A leg frame's hip swivel is joined to the pelvis behind it by a short arm. Datum: the swivel's upright axis at the height of the rear joint's centre; y backward, z up.

- Swivel: a fixed pin in two ball bearings, 40 × 62 × 12 mm, whose outer faces are at z = −33 and z = 37. A 72 mm collar on the pin ends 1 mm below the lower one. The outer rings are bonded into the arm with retaining compound, as the load on them turns round at every step.
- Rear joint: flat, at y = 126. The next piece has a 36 mm boss 3 mm long, four M8 screws at x = ±14.5, z = ±19.5, and a 5 mm dowel at z = 22.5.
- An 8 mm pin, 42 mm behind the axis, comes up 6 mm past z = −33 and must limit the swivel to ±20°.
- A centring spring hooks on a 6 mm pin at y = 106, z = −41.
- A stop-button box sits on top, with two M4 at (17, 91) and (−17, 61).
- Load at each step: 263 Nm of twist along y.
- Yearly need: two.

Twist governs this arm, and a closed section resists it far better than an open one. I make the middle a 44 mm square with a 36 mm bore. Even counted as a round tube of those sizes, it sees only 28 MPa at 263 Nm. A channel with the same 4 mm wall would see about 400 MPa.

It is milled from solid 7075-T6 and bored from the rear to a depth of 88 mm, which stops short of the bearing head. The same bore centres the next piece's boss. The rear 28 mm are 54 mm high, to make room for the M8 threads above and below the bore.

The head is a 72 mm cylinder with a bearing seat in each end. An arc slot in the arm's underside, just behind the head, takes the stop pin. The button box's threads lie 17 mm off the middle, where the square's corners leave enough metal beside the bore.

The part in build123d (millimetres):

```python
"""Hip arm. About its own axis: a square tube between the swivel's head and a flange, which bears 263 Nm of torsion on one leg."""

import math
from build123d import *

Y = Vector(0, 1, 0)
Z = Vector(0, 0, 1)
SWIVEL_RANGE = 20
LEAD = 0.5  # lead-in chamfers
BEARINGS = {"688": (8, 16, 5), "6900": (10, 22, 6), "6201": (12, 32, 10), "6905": (25, 42, 9), "6908": (40, 62, 12)}
SEAT = {size: outside + 0.02 for size, (_, outside, _) in BEARINGS.items()}  # G7: the outer rings slide in by hand
PITCH = {3: 0.5, 4: 0.7, 5: 0.8, 6: 1, 8: 1.25, 10: 1.5, 12: 1.5, 16: 1.5, 20: 1.5}
DOWEL = 5
DOWEL_DEPTH = 8
TIGHT = {5: 4.98, 6: 5.98, 8: 7.97, 10: 9.97}
STOP_PIN = 8
SLOT_PLAY = 0.3  # each side of a stop pin
ANCHOR = 6
DISC = 72
SWIVEL_Z = (90, 160)  # the arm's head; on one leg, 305 Nm put 5.3 kN on each of its two bearings, which are good for 10
SWIVEL_STOP_Y = 42
SWIVEL_ANCHOR_Y = 106.1
ARM_Z, ARM_WIDE, ARM_HIGH, ARM_LONG = 96, 44, 54, 126
ARM_AXIS = ARM_Z + ARM_HIGH / 2
ARM_BORE, ARM_WAIST = 36, (54, 98)  # a closed section, bored from the rear
ARM_SCREWS, ARM_DOWEL = [(x, z) for x in (14.5, -14.5) for z in (19.5, -19.5)], 22.5
BUTTON_Y = 76
BUTTON_SPOTS = [(17, 15), (-17, -15)]


def facing(spot, out):
    """A place on a face whose outward normal is out."""
    return Plane(origin=spot, z_dir=out).location


def on_y(y, spots):
    return [(x, y, z) for x, z in spots]


def across_y(y):
    """A sketch plane at y, with x and z as its axes; its normal is -y."""
    return Plane.XZ.offset(-y)


def section(points):
    """Half a section through a round piece, from (diameter, z) points."""
    points = [p for k, p in enumerate(points) if p != points[k - 1]]
    return Face(Wire.make_polygon([(d / 2, 0, z) for d, z in points]))


def sink(spots, out, wall):
    """Cuts a round hole at each spot; wall lists (diameter, depth) from the mouth down."""
    cutter = Solid.revolve(section([(0, 0)] + [(d, -z) for d, z in wall] + [(0, -wall[-1][1])]), 360, Axis.Z)
    with Locations(*[facing(spot, out) for spot in spots]):
        add(cutter, mode=Mode.SUBTRACT)


def point_of(d, depth):
    """The end of a blind hole, as a 140 degree drill leaves it."""
    return [(d, depth), (0, depth + d / 2 * math.tan(math.radians(20)))]


def bored(spots, out, *steps, lead=LEAD):
    """A stepped bore: (diameter, down to depth) for each step."""
    starts = [0] + [z for _, z in steps]
    wall = [point for (d, z), z0 in zip(steps, starts) for point in ((d, z0), (d, z))]
    sink(spots, out, [(steps[0][0] + 2 * lead, 0), (steps[0][0], lead)] + wall[1:])


def drilled(spots, out, d, depth):
    bored(spots, out, (d, depth), lead=0)


def tapped(spots, out, m, depth):
    """A blind thread, with its tap drill two pitches deeper."""
    core = round(m - PITCH[m], 1)
    sink(spots, out, [(m, 0), (m, depth), (core, depth)] + point_of(core, depth + 2 * PITCH[m]))


def reamed(spots, out, d=TIGHT[DOWEL], depth=DOWEL_DEPTH):
    """A blind dowel hole."""
    core = round(d - 0.2, 1)
    sink(spots, out, [(d, 0), (d, depth), (core, depth)] + point_of(core, depth + 1))


def stop_slot(radius, pin, first, last):
    """In a sketch: the slot in which a pin on that radius travels from one angle to the other."""
    slack = math.degrees(SLOT_PLAY / radius)
    SlotArc(Edge.make_circle(radius, start_angle=first + slack, end_angle=last - slack), pin + 2 * SLOT_PLAY)


def corners_at(sketch, test):
    return [v for v in sketch.vertices() if test(v.X, v.Y)]


low, high = (z - ARM_AXIS for z in SWIVEL_Z)
(near, far), half, wide = ARM_WAIST, ARM_WIDE / 2, BEARINGS["6908"][2]
with BuildPart() as arm:
    with BuildSketch(Plane.XY.offset(low)):
        Circle(DISC / 2)
    extrude(amount=high - low)
    for end, bottom in ((near, low), (ARM_LONG, -half)):
        with BuildSketch(Plane.XY.offset(bottom)) as plan:
            Circle(DISC / 2)
            Rectangle(ARM_WIDE, end, align=(Align.CENTER, Align.MIN))
            fillet(corners_at(plan, lambda x, y: 1 < y < DISC / 2), 10)
        extrude(amount=half - bottom)
    with BuildSketch(across_y(ARM_LONG)):
        Rectangle(ARM_WIDE, ARM_HIGH)
    extrude(amount=ARM_LONG - far)
    # Bearing seats, bore, stop slot and the seat of the spring's anchor
    for z, out in ((low, -Z), (high, Z)):
        bored([(0, 0, z)], out, (SEAT["6908"], wide), (58, (high - low) / 2))
    bored([(0, ARM_LONG, 0)], Y, (ARM_BORE, ARM_LONG - 38))
    with BuildSketch(Plane.XY.offset(low)):
        stop_slot(SWIVEL_STOP_Y, STOP_PIN, 90 - SWIVEL_RANGE, 90 + SWIVEL_RANGE)
    extrude(amount=6.5, mode=Mode.SUBTRACT)
    drilled([(0, SWIVEL_ANCHOR_Y, -ARM_HIGH / 2)], -Z, TIGHT[ANCHOR], 10)
    tapped(on_y(ARM_LONG, ARM_SCREWS), Y, 8, 17)
    reamed([(0, ARM_LONG, ARM_DOWEL)], Y)
    tapped([(x, BUTTON_Y + y, half) for x, y in BUTTON_SPOTS], Z, 4, 8)

result = arm.part
```
